Floor plate of a benchtop gas sampler's hexagonal base. Datum: centre, x right, y rearward, mm.

- Surrounding wall: 1.5 thick, outside faces 203 out, side corners cut at x=±225. Its M3 threads lie above the floor, 191 out: mid front and rear faces, ±70 on the other four. The wall has 21-wide notches there.
- Six tapped M5 posts on radius 78 and six M4 feet on radius 203, from 0°. Each post brings up to 57 N.
- Supply, tapped: M3, 105×77, at (-116,67), turned 60°. Pump mounts, tapped: M4, 74×40, at (152.2,16.3), turned 120°.
- Circuit board: M3 at x=0,±55; y=-170,-114.
- Vent block, screwed from below: M4 at (8,116),(36,116).
- Brackets, screwed from above: M4 at (130.4,104.1),(112.4,135.3); M3 at (-65,-174.5),(-75,-174.5),(136.6,67.3),(129.6,79.5).
- M4 studs: (13,-52),(13,58),(-42,166),(159,88),(-150,-75).
- Dry room; 200 yearly.

Nearly everything here is a hole in a flat plate, so I laser-cut it from 5052-H32 and drill the threads, countersinks and holes for pressed parts.

The thickness is 4 mm. An M4 thread then has 4 / 0.7 = 5.7 turns, so feet and brackets screw straight into the floor without nuts.

The edge lies 0.3 mm inside the wall. At each wall nut a 20.4 mm tongue fills the 21 mm notch and reaches the wall's outside face, which locates the wall before it is screwed. The ten M3 rim screws come from below in countersinks. These go 1.7 mm deep and leave 2.3 mm under the head.

Posts, pump, supply and vent block get clearance holes because their threads are in the parts above. The circuit board gets 4.2 mm holes for pressed standoffs, and the five studs 4 mm holes. Those parts stay in place while someone works from above.

The model, in CadQuery:

```python
"""Base floor."""

import math

import cadquery as cq

FACES = range(6)
CLEAR = {2.5: 2.9, 3: 3.4, 4: 4.5, 5: 5.5, 6: 6.3, 8: 8.3, 16: 16.3}  # clearance holes by thread; from M6 on, for panel fittings
SINK = 2.24  # ISO 10642 head, in diameters
CLINCH = {3: (4.2, 6.3, 1.5), 4: (5.4, 7.9, 2)}  # press nuts: hole, body, height
STANDOFF_H = 8  # press-in standoffs M3, from the sheet's far face
WALL_T = 1.5
RELIEF = 1.5
PLAY = 0.3  # round a plate inside its wall
FOOT_R = 203
BASE_A = 203
BASE_END = 225
FLOOR_T = 4
BASE_TAB_W = 18
BASE_TAB_SCREW = 12
BASE_TABS = [(60 * k, u, BASE_TAB_W) for k in FACES for u in ((0,) if k in (0, 3) else (-70, 70))]  # face angle, u, width
PANEL_X = -92  # the column of button and lights
SUPPLY_A = 134
SUPPLY_HOLES = (105, 77)
PUMP_AT, PUMP_HOLES = (-62, 140), (74, 40)  # u, a on face 2, as are the injection valve and the link bracket
INJECTOR_AT = (43, 148)
BRACKET_T = 2
VALVE_BRACKET_HOLES = [(17, -18), (17, 18)]
LIGHT_BRACKET_HOLES = [(12, -5), (12, 5)]
LINK_AT = (-3, 140)
LINK_BRACKET_HOLES = [(12, -7), (12, 7)]
LIGHT_STAND = 7.4
LIGHT_SCREWS = [(22, -13), (22, 13)]
VENT_AT = (22, 125)
VENT_HOLES = [(-14, -9), (14, -9)]
HARNESS_CLIPS = [(0, -52), (0, 58)]
CLIP_SCREW = 13
EARTH_STUDS = {(-42, 166): {"to rear wall": 10, "to supply": 215},  # on the floor, each with its leads and their angles
               (159, 88): {"to top": 30},  # just behind the hatch
               (-150, -75): {"to front wall": 180}}
BOARD_T = 1.6
MAIN_AT = (0, -135)
MAIN_HOLES = [(x, y) for x in (-55, 0, 55) for y in (-35, 21)]
OUTER_R = 78


def frame(x, y, angle=0):
    return cq.Location((x, y, 0), (0, 0, 1), angle)


def spots(place, points):
    return [(place * frame(x, y)).toTuple()[0][:2] for x, y in points]


def ring(r, angles=range(0, 360, 60)):
    return [spots(frame(0, 0, angle), [(r, 0)])[0] for angle in angles]


def grid(place, size):
    return spots(place, [(x, y) for x in (-size[0] / 2, size[0] / 2) for y in (-size[1] / 2, size[1] / 2)])


def behind_hatch(u, a, angle=0):
    """A place on the base floor: x is u, and y points inward."""
    return frame(0, 0, 120) * frame(u, -a, angle)


def tab_screws(tabs, a):
    return [spots(frame(0, 0, angle), [(u, -a)])[0] for angle, u, _ in tabs]


SUPPLY = frame(0, 0, 240) * frame(0, -SUPPLY_A, 180)
PUMP = behind_hatch(*PUMP_AT)
INJECTOR_FOOT = behind_hatch(*INJECTOR_AT, -90)
LINK_FOOT = behind_hatch(*LINK_AT, -90)
LIGHT_BOARD_Y = -BASE_A + WALL_T + LIGHT_STAND + BOARD_T
LIGHT_FOOT = frame(PANEL_X + LIGHT_SCREWS[0][0], LIGHT_BOARD_Y + STANDOFF_H - BRACKET_T, 90)
CLIP_STUDS = [(x + CLIP_SCREW, y) for x, y in HARNESS_CLIPS]
VALVE_BRACKET_SCREWS = spots(INJECTOR_FOOT, VALVE_BRACKET_HOLES)
LIGHT_BRACKET_SCREWS = spots(LIGHT_FOOT, LIGHT_BRACKET_HOLES)
LINK_BRACKET_SCREWS = spots(LINK_FOOT, LINK_BRACKET_HOLES)
VENT_SCREWS = spots(frame(*VENT_AT), VENT_HOLES)
MAIN_SCREWS = spots(frame(*MAIN_AT), MAIN_HOLES)
BASE_SCREWS = tab_screws(BASE_TABS, BASE_A - BASE_TAB_SCREW)
FLOOR_CUT = [(CLEAR[5], ring(OUTER_R)), (CLEAR[4], VENT_SCREWS + grid(PUMP, PUMP_HOLES)), (CLEAR[3], grid(SUPPLY, SUPPLY_HOLES))]
FLOOR_PRESSED = [(CLINCH[3][0], MAIN_SCREWS), (4, [*EARTH_STUDS, *CLIP_STUDS])]
FLOOR_TAPPED = [(4, ring(FOOT_R) + VALVE_BRACKET_SCREWS), (3, LIGHT_BRACKET_SCREWS + LINK_BRACKET_SCREWS)]


def plate(a, tabs, end, thickness):
    body = (
        cq.Workplane("XY")
        .polygon(6, 2 * (a - WALL_T - PLAY) / math.cos(math.pi / 6))
        .extrude(thickness)
        .intersect(cq.Workplane("XY").rect(2 * (end - WALL_T - PLAY), 2 * a).extrude(thickness))
        .edges("|Z")
        .fillet(2)
    )
    for angle, u, width in tabs:
        tab = (
            cq.Workplane("XY")
            .rect(width + 2 * (RELIEF - PLAY), 2 * WALL_T)
            .extrude(thickness)
            .edges("|Z")
            .fillet(0.5)
        )
        body = body.union(tab.translate((u, WALL_T - a, 0)).rotate((0, 0, 0), (0, 0, 1), angle))
    return body


floor = plate(BASE_A, BASE_TABS, BASE_END, FLOOR_T)
for d, places in FLOOR_CUT + FLOOR_PRESSED + FLOOR_TAPPED:
    floor = floor.cut(cq.Workplane("XY").pushPoints(places).circle(d / 2).extrude(FLOOR_T))

# countersunk from below, where the workplane's y points to -y
floor = (
    floor.faces("<Z")
    .workplane(origin=(0, 0, 0))
    .pushPoints([(x, -y) for x, y in BASE_SCREWS])
    .cskHole(CLEAR[3], 3 * SINK, 90)
)

result = floor
```
